This is the front cover over a mower's air-cooled engine, and it comes off for service. From the foot of the nose, its side line is set by the walls: 138 mm straight up, 22 mm along a slope that rises to the rear at 31°, then an arc of 830 mm radius that ends 401 mm back and 268 mm up, just ahead of the engine's starter, which rises behind it; 5 mm thick edge plates, whose inner faces are 606 mm apart, join it to the walls. Two lamps of 82 mm diameter sit in the nose 72 mm up and 330 mm apart, each with an M8 stem pointing down 26 mm behind the face, cooling air must pass while stones and hands may not, and 600 are needed a year.

At this volume a pressed hood would not repay its dies. The line is curved in one direction only, so one sheet of 1.5 mm DC01 can be laser cut, rolled to 830 mm and folded at the nose. DC01 is soft enough to do both evenly.

A 42 mm return at the foot stiffens the nose and holds the lamps. Their stems enter it through 9 mm slots that are open at the back, so each lamp slides in from behind into its 84 mm hole.

Air passes through nine vents in three rows, each 41 mm high in the middle, where they are 154, 134 and 104 mm wide from rear to front. The outer ones slant toward the rear. Several small openings leave strips of sheet between them, which keep the curve stiff and give mesh a place to be welded. Corners are rounded by 8 and 4 mm. Powder coating follows.

The part in CadQuery (millimetres):

```python
"""Hood. The foot of the nose lies at y = -465, z = 252; +y is to the rear, z is up, and x = 0 is the middle."""

from math import acos, cos, degrees, radians, sin, tan
import cadquery as cq

SIDES = (-1, 1)
M8_CLEAR = 9
SKIN_T = 1.5
NOSE_Y = -465
NOSE_Z = 252
CREASE_Z = 390
HOOD_HALF, HOOD_R, HOOD_SLOPE, HOOD_FLAT, HOOD_END, HOOD_RETURN = 303, 830, 31.2, 22, -64, 42
VENT_ROWS, VENT_L, VENT_WIDTHS, VENT_IN, VENT_R, SLANT_R = (104, 207, 310), 41, (154, 134, 104), 121, 8, 4
SLANT_VENTS = ((241, -78, -29), (211, -51, -10), (188, -39, -9))  # outer x, and where that edge starts and ends
LAMP_X = 165
LAMP_Z = 324
LAMP_HOLE = 84
LAMP_STEM = 26
NOSE_HOLE, NOSE_HOLE_Z = 6, 327


def polar(r, angle, centre=(0, 0)):
    """A point at r from centre; the angle is counted from the second axis toward the first."""
    return centre[0] + r * sin(radians(angle)), centre[1] + r * cos(radians(angle))


HOOD_BREAK = polar(HOOD_FLAT, 90 - HOOD_SLOPE, (NOSE_Y, CREASE_Z))
HOOD_CENTRE = polar(-HOOD_R, -HOOD_SLOPE, HOOD_BREAK)
HOOD_END_ANGLE = 90 - degrees(acos((HOOD_END - HOOD_CENTRE[0]) / HOOD_R))


def hood_angle(s):
    """The angle on the hood's curve at s from its rear edge."""
    return HOOD_END_ANGLE - degrees(s / HOOD_R)


def hood_plane(s):
    normal = polar(1, hood_angle(s))
    return cq.Plane(origin=(0, *polar(HOOD_R, hood_angle(s), HOOD_CENTRE)), xDir=(1, 0, 0), normal=(0, *normal))


def hood_line(inward=0):
    """Crease, start of the curve, its middle and its end, at a depth under the hood's surface."""
    crease = (NOSE_Y + inward, CREASE_Z - inward * tan(radians(90 - HOOD_SLOPE) / 2))
    return crease, *(polar(HOOD_R - inward, a, HOOD_CENTRE) for a in (-HOOD_SLOPE, (HOOD_END_ANGLE - HOOD_SLOPE) / 2, HOOD_END_ANGLE))


outer_crease, outer_start, outer_middle, outer_end = hood_line()
inner_crease, inner_start, inner_middle, inner_end = hood_line(SKIN_T)

hood = (
    cq.Workplane("YZ")
    .moveTo(NOSE_Y + HOOD_RETURN, NOSE_Z)
    .lineTo(NOSE_Y, NOSE_Z)
    .lineTo(*outer_crease)
    .lineTo(*outer_start)
    .threePointArc(outer_middle, outer_end)
    .lineTo(*inner_end)
    .threePointArc(inner_middle, inner_start)
    .lineTo(*inner_crease)
    .lineTo(NOSE_Y + SKIN_T, NOSE_Z + SKIN_T)
    .lineTo(NOSE_Y + HOOD_RETURN, NOSE_Z + SKIN_T)
    .close()
    .extrude(HOOD_HALF, both=True)
)

# the bends; the inner radius is one thickness
hood = hood.edges("|X").filter(lambda e: abs(e.Center().y - NOSE_Y - SKIN_T) < 0.01).fillet(SKIN_T)
hood = hood.edges("|X").edges("<Y").fillet(2 * SKIN_T)

for s, width, (outer, start, end) in zip(VENT_ROWS, VENT_WIDTHS, SLANT_VENTS):
    vent = cq.Sketch().rect(width, VENT_L).vertices().fillet(VENT_R)
    hood = hood.cut(cq.Workplane(hood_plane(s + VENT_L / 2)).placeSketch(vent).extrude(5, both=True))

    middle = (start + VENT_L) / 2
    corners = [(x, middle - along) for x, along in ((VENT_IN, 0), (VENT_IN, VENT_L), (outer, end), (outer, start))]
    slant = cq.Sketch().polygon([*corners, corners[0]]).vertices().fillet(SLANT_R)
    slant_vent = cq.Workplane(hood_plane(s + middle)).placeSketch(slant).extrude(8, both=True)
    hood = hood.cut(slant_vent).cut(slant_vent.mirror("YZ"))

nose_holes = (
    cq.Workplane("XZ", origin=(0, NOSE_Y, 0))
    .pushPoints([(side * LAMP_X, LAMP_Z) for side in SIDES])
    .circle(LAMP_HOLE / 2)
    .extrude(-SKIN_T)
    .pushPoints([(0, NOSE_HOLE_Z)])
    .circle(NOSE_HOLE / 2)
    .extrude(-SKIN_T)
)
hood = hood.cut(nose_holes)

# the lamps slide in from behind
lamp_slots = (
    cq.Workplane("XY", origin=(0, 0, NOSE_Z))
    .pushPoints([(side * LAMP_X, NOSE_Y + LAMP_STEM + 15) for side in SIDES])
    .slot2D(30 + M8_CLEAR, M8_CLEAR, 90)
    .extrude(SKIN_T)
)
hood = hood.cut(lamp_slots)

result = hood
```
